All the power electronics of a 48 V field robot should be wired on the bench and then lowered into its sealed body as one unit.

- It carries four drive boards of 70 × 120 mm, one power board of 130 × 150, a contactor and a converter; together they weigh under 2 kg.
- From the plate's centre (x across, y rearward), the drive boards are centred at x ±127, y −83 and 53, and the power board at 0, 65. Each board has M3 holes 5 mm in from its edges.
- Contactor: M4 at −72 and −18, y −70. Converter: M4 at x 45, y −129 and −41.
- Four M5 posts in the floor, at ±72, ±144, hold it 11 mm above the floor.
- It passes a body opening 336 mm wide.
- The units' heat must spread. The inside of the body is dry.
- Quantity: 40 a year.

The boards span 324 mm across, and the opening is 336. A plate 328 mm wide covers the boards and still passes with 4 mm to spare each side. Its length of 308 mm leaves 10 mm of metal beyond the centres of the M5 holes.

It is flat 5052 sheet, 2 mm thick. Aluminium spreads the heat of the converter, which is screwed flat onto it, and 2 mm is enough for clinched M3 posts and M4 nuts. With those, every unit is screwed on from above and nothing has to be held underneath. The 11 mm gap below leaves room for the nuts.

All 28 holes and the 6 mm corners are laser-cut in one setting, so the board patterns agree with one another. The plate needs no bend. It stays uncoated because it lives in a dry body and bare metal takes heat well from the units' feet.

The boards stand 10 mm above the plate on their posts, so it takes little of their heat; most goes into the air in the body. Before the batch is made, the drive boards' temperature must be measured at full load with the body closed. If they run too hot, an aluminium block with an insulating thermal pad must bridge the gap under their transistors.

The model, in FreeCAD:

```python
"""Power plate."""

import FreeCAD as App
import Part
from FreeCAD import Vector

POWER_PLATE, POWER_PLATE_Y, POWER_PLATE_T = (328, 308), 160, 2
DRIVE_BOARD = (70, 120)
POWER_BOARD = (130, 150)
BOARD_INSET = 5
CONTACTOR_AT = (-45, 90)
CONVERTER_AT = (45, 75)
CONTACTOR_FEET, CONVERTER_FEET = [(-27, 0), (27, 0)], [(0, -44), (0, 44)]
CLEAR = {3: 3.4, 4: 4.5, 5: 5.5, 6: 6.6, 8: 9}
CLINCH = {3: (4.2, 6.3, 1.5), 4: (5.4, 7.9, 2), 8: (10.5, 12.7, 5.5)}  # shank, body, height
STANDOFF = {3: 4.2, 4: 7.1, 5: 7.1}
SIDES = (1, -1)


def around(at, offsets):
    return [(at[0] + x, at[1] + y) for x, y in offsets]


def board_holes(size):
    return [(i * (size[0] / 2 - BOARD_INSET), j * (size[1] / 2 - BOARD_INSET)) for i in SIDES for j in SIDES]


PLATE_SCREWS = [(s * 72, POWER_PLATE_Y + e * 144) for s in SIDES for e in SIDES]
POWER_FEET = around(CONTACTOR_AT, CONTACTOR_FEET) + around(CONVERTER_AT, CONVERTER_FEET)
CORNERS = [(1, -1), (-1, -1), (-1, 1), (1, 1)]
DRIVE_BOARDS = [(s * 127, POWER_PLATE_Y - 15 + e * 68) for s, e in CORNERS]
POWER_BOARD_AT = (0, 225)
PLATE_POSTS = [p for b in DRIVE_BOARDS for p in around(b, board_holes(DRIVE_BOARD))] + around(POWER_BOARD_AT, board_holes(POWER_BOARD))


def boss(d, z0, z1, at=((0, 0),)):
    """A round boss from z0 to z1 at each place."""
    return [Part.makeCylinder(d / 2, z1 - z0, Vector(x, y, z0)) for x, y in at]


plate = Part.makeBox(*POWER_PLATE, POWER_PLATE_T, Vector(-POWER_PLATE[0] / 2, -POWER_PLATE[1] / 2, 0))
plate = plate.makeFillet(6, [e for e in plate.Edges if abs(e.Length - POWER_PLATE_T) < 1e-6])

origin = (0, -POWER_PLATE_Y)
holes = boss(CLEAR[5], 0, POWER_PLATE_T, around(origin, PLATE_SCREWS))
holes += boss(CLINCH[4][0], 0, POWER_PLATE_T, around(origin, POWER_FEET))
holes += boss(STANDOFF[3], 0, POWER_PLATE_T, around(origin, PLATE_POSTS))

result = plate.cut(holes)
Part.show(result)
```
